When a care bed is lowered, this spring must drag on a greased acetal drum with at least 0.6 N m at a friction of 0.1; when it is raised, it should let go. The drum is 30 mm across. Seen from its free end it turns anticlockwise in lowering. A fixed slot 1.5 mm wide lies to the left, 18 to 23 mm from the drum's axis and 3 mm above it, and stops whatever sits in it from turning. Along the drum it covers the first 3.6 mm from the shoulder at the far end. A copper band of 32.8 mm bore surrounds the drum, open only from the top round to the left, and 14 mm of the drum's length is free. The number needed is 100,000 a year.

A wrap spring does this without power: turned one way the drum winds it tight, turned the other way it opens it. The leg sits in the slot and the coil leaves it anticlockwise, so lowering tightens it.

Flat spring-steel wire, 3 x 1.4 mm, spreads the pressure on soft acetal better than round wire and just fills the space under the band. Two turns at 3.4 mm pitch take about 10 mm of drum. The coil is wound to a 29 mm bore and shown at 30, as fitted. Opening it by 1 mm takes about 0.30 N m of bending, at roughly 300 MPa. Two turns multiply that: 0.30 x (e^(4π x 0.1) - 1) = 0.75 N m. In raising, the coil lets go only in part: 0.30 x (1 - e^(-4π x 0.1)) = 0.21 N m of drag stays. Grease will move both figures, so they need a test.

The wire turns out through a 3 mm knee into a 3.8 mm straight leg.

The part in CadQuery (millimetres):

```python
"""Brake spring. Wrap spring: raising the bed unwinds it, lowering draws it tight on the drum.

z runs along the drum's axis toward its free end, from the middle of the leg's wire; x points up and y to the left, where the slot is.
"""

import cadquery as cq

DRUM_D = 30
BRAKE_WIRE, BRAKE_WIRE_W = 1.4, 3  # flat wire, which presses on the drum with about 1.5 MPa by the leg as it slips at a friction of 0.1
BRAKE_PITCH = 3.4
BRAKE_TURNS = 2
BRAKE_KNEE = 3
BRAKE_LEG = 3.8
BRAKE_R = (DRUM_D + BRAKE_WIRE) / 2

half_turn = cq.Wire.makeHelix(BRAKE_PITCH, BRAKE_PITCH / 2, BRAKE_R).Edges()[0]
coil = cq.Wire.assembleEdges(
    [
        half_turn.moved(cq.Location((0, 0, k * BRAKE_PITCH / 2), (0, 0, 1), 90 + 180 * k))
        for k in range(2 * BRAKE_TURNS)
    ]
)

spring = (
    cq.Workplane("YZ", origin=(0, BRAKE_R, 0))
    .rect(BRAKE_WIRE, BRAKE_WIRE_W)
    .sweep(coil, isFrenet=True, transition="transformed")
)
knee = (
    cq.Workplane("YZ", origin=(0, BRAKE_R, 0))
    .rect(BRAKE_WIRE, BRAKE_WIRE_W)
    .revolve(90, (BRAKE_KNEE, 0, 0), (BRAKE_KNEE, 1, 0))
)
leg = (
    cq.Workplane("XZ", origin=(BRAKE_KNEE, BRAKE_R + BRAKE_KNEE, 0))
    .rect(BRAKE_WIRE, BRAKE_WIRE_W)
    .extrude(-BRAKE_LEG)
)

result = spring.union(knee).union(leg)
```
